Each side of a dragonfly ornament needs one piece that shows its fore and hind wing, 6,000 a year in all. With zero on the body's axis, x to the head and y outward, the piece is glued in a slit whose rounded bottom, of 6 mm radius, lies at y 3.3 and whose mouth, near y 7.2, is about 11 mm wide. Two round spars, 0.6 mm thick and 65 mm long, are bonded under it from y 4: one straight out at x -1, the other from x 1, swept 22° towards the head. It meets air at up to 4 m/s, sun and showers, must reach at least 60 mm from the axis, and may weigh 0.1 g.

With spars to carry the bending, the wing only has to be a light skin. Varnished sheer fabric of 35 g/m² and 0.06 mm does that: about 19 cm² weigh 0.07 g, where 0.1 mm polyester film would weigh 0.27 g. The fabric is varnished before cutting, so the edge can't fray, and a steel-rule die cuts the outline in one stroke. The piece is flat and plain, so turned over it fits the other side, and one die is enough.

The outline follows the spars. Two lobes, parted by a notch at y 59, run 4 to 6 mm past the spar ends and close in round tips; the hind one reaches 74 mm from the axis. The root is 10 mm wide, which leaves about 0.7 mm each side at the slit's mouth and 0.1 mm at its bottom. Its corners are rounded by 4.8 mm to follow the slit's bottom, and it ends at y 3.4, just short of it.

The part in CadQuery (millimetres):

```python
"""Wing."""

import cadquery as cq

ROOT_W = 10
ROOT_FROM, ROOT_ROUND = 3.4, 4.8  # the wing's root in the slit
WING_T = 0.06  # varnished sheer fabric of 35 g/m2, thickness
WING_OUTLINE = [  # corners and their radii
    (ROOT_W / 2, ROOT_FROM, ROOT_ROUND), (ROOT_W / 2, 9, 2),
    (18.8, 33, 150), (41.5, 86, 6.5),  # leading edge, fore tip
    (8.3, 58.5, 0.5), (5, 84, 5),  # notch, hind tip
    (-20, 41.5, 34),  # trailing edge
    (-ROOT_W / 2, 9, 2), (-ROOT_W / 2, ROOT_FROM, ROOT_ROUND)]


def rounded_outline(corners):
    """A face through the corners (x, y, radius), each rounded by its radius."""
    points = [cq.Vector(x, y, 0) for x, y, _ in corners]
    outline = cq.Sketch().face(cq.Wire.makePolygon(points, close=True))
    for x, y, radius in corners:
        if radius:
            nearest = cq.selectors.NearestToPointSelector((x, y, 0))
            outline = outline.vertices(nearest).fillet(radius).reset()
    return outline


wing = (
    cq.Workplane("XY")
    .placeSketch(rounded_outline(WING_OUTLINE))
    .extrude(WING_T / 2, both=True)
)

result = wing
```
